This gear takes a servomotor's torque to the hollow input of a robot's elbow reducer, with a cable tube through its middle.

Requirements, from the face of the reducer's input flange:
- Flange: six M5 threads on a 62 mm circle, and a 44 mm spigot 3 mm high with a 39 mm bore.
- Driving pinion: 20 teeth, module 1.5, 20° spur, case-hardened, 75 mm off axis, its teeth from −1 to 14 mm.
- Steadying ball bearing: 45 × 58 × 7, from 37 to 44 mm. Its inner ring turns with the gear.
- Cable tube: 36 mm outside, and must not be touched.
- Up to 29 N m, reversing, at about 1,040 rpm in grease.
- Low inertia is welcome.
- 200 a year.

A 75 mm centre distance with a 20-tooth pinion gives 80 teeth. They are 13 mm wide, so the pinion overlaps them by 1 mm at each side. Since the pinion is hard, the wheel is too: 16MnCr5, turned, hobbed and case-hardened, with journal, recess and seating face ground after hardening so that they run true to each other.

A tubular hub reaches forward to the bearing. It is 49 mm across up to a shoulder at 37 mm, where the inner ring stops, and 45 mm with a k5 fit under the ring. The 39 mm bore clears the cable tube by 1.5 mm all round, and still leaves 3 mm of wall under the bearing.

A recess fits over the input's spigot and centres the wheel. Six M5 screws go through the disc, and their heads clear the hub by about 2 mm. Between them and the teeth, six 18 mm holes take out weight.

The model, in CadQuery:

```python
"""Small centre wheel."""

import math
import cadquery as cq

LEAD = 0.5
K5 = 0.01
CLEARANCE = 5.5  # for M5 screws

MODULE, PINION_TEETH, BACKLASH = 1.5, 20, 0.06
WHEEL_Z = 13
WHEEL_WIDTH = 13
WHEEL_SPIGOT = 3
BEARING_Z = 50
WHEEL_SHOULDER = BEARING_Z - WHEEL_Z

TEETH = 80
BORE = 39
PCD = 62
WINDOWS = (18, 88)  # lightening holes in the wheel: diameter, circle
BEARING = (45, 58, 7)  # bore, outside, width
SPIGOT = BORE + 5


def polar(r, angle):
    return r * math.cos(math.radians(angle)), r * math.sin(math.radians(angle))


def gear_outline(teeth):
    """Involute spur teeth, 20 degrees, with a tooth on +x."""
    pitch, pressure = MODULE * teeth / 2, math.radians(20)
    base, root, tip = pitch * math.cos(pressure), pitch - 1.25 * MODULE, pitch + MODULE

    def half(r):
        roll = math.acos(min(base / r, 1))
        return math.degrees((math.pi * MODULE / 2 - BACKLASH) / (2 * pitch) + math.tan(pressure) - pressure - math.tan(roll) + roll)

    outline = cq.Workplane("XY").moveTo(*polar(root, -half(root)))
    for k in range(teeth):
        a = k * 360 / teeth
        outline = (
            outline
            .threePointArc(polar(pitch, a - half(pitch)), polar(tip, a - half(tip)))
            .threePointArc(polar(tip, a), polar(tip, a + half(tip)))
            .threePointArc(polar(pitch, a + half(pitch)), polar(root, a + half(root)))
            .threePointArc(polar(root, a + 180 / teeth), polar(root, a + 360 / teeth - half(root)))
        )
    return outline.close()


journal = (BEARING[0] + K5) / 2
base_plane = cq.Workplane("XY")

# toothed disc with the bearing's shoulder and journal
wheel = (
    gear_outline(TEETH).extrude(WHEEL_WIDTH)
    .faces(">Z").workplane().circle(journal + 2).extrude(WHEEL_SHOULDER - WHEEL_WIDTH)
    .faces(">Z").workplane().circle(journal).extrude(BEARING[2])
    .faces(">Z").edges().chamfer(LEAD)
)

# hollow and spigot seat with its lead-in
wheel = (
    wheel.faces(">Z").workplane().hole(BORE)
    .copyWorkplane(base_plane).circle(SPIGOT / 2).cutBlind(WHEEL_SPIGOT + 0.5)
)
wheel = (
    wheel.faces("<Z")
    .edges(cq.selectors.BoxSelector((-23, -23, -1), (23, 23, 1), boundingbox=True))
    .chamfer(LEAD)
)

# screw holes and lightening holes
wheel = (
    wheel.copyWorkplane(base_plane)
    .polarArray(PCD / 2, 0, 360, 6).circle(CLEARANCE / 2).cutBlind(WHEEL_WIDTH)
    .copyWorkplane(base_plane)
    .polarArray(WINDOWS[1] / 2, 30, 360, 6).circle(WINDOWS[0] / 2).cutBlind(WHEEL_WIDTH)
)

result = wheel
```
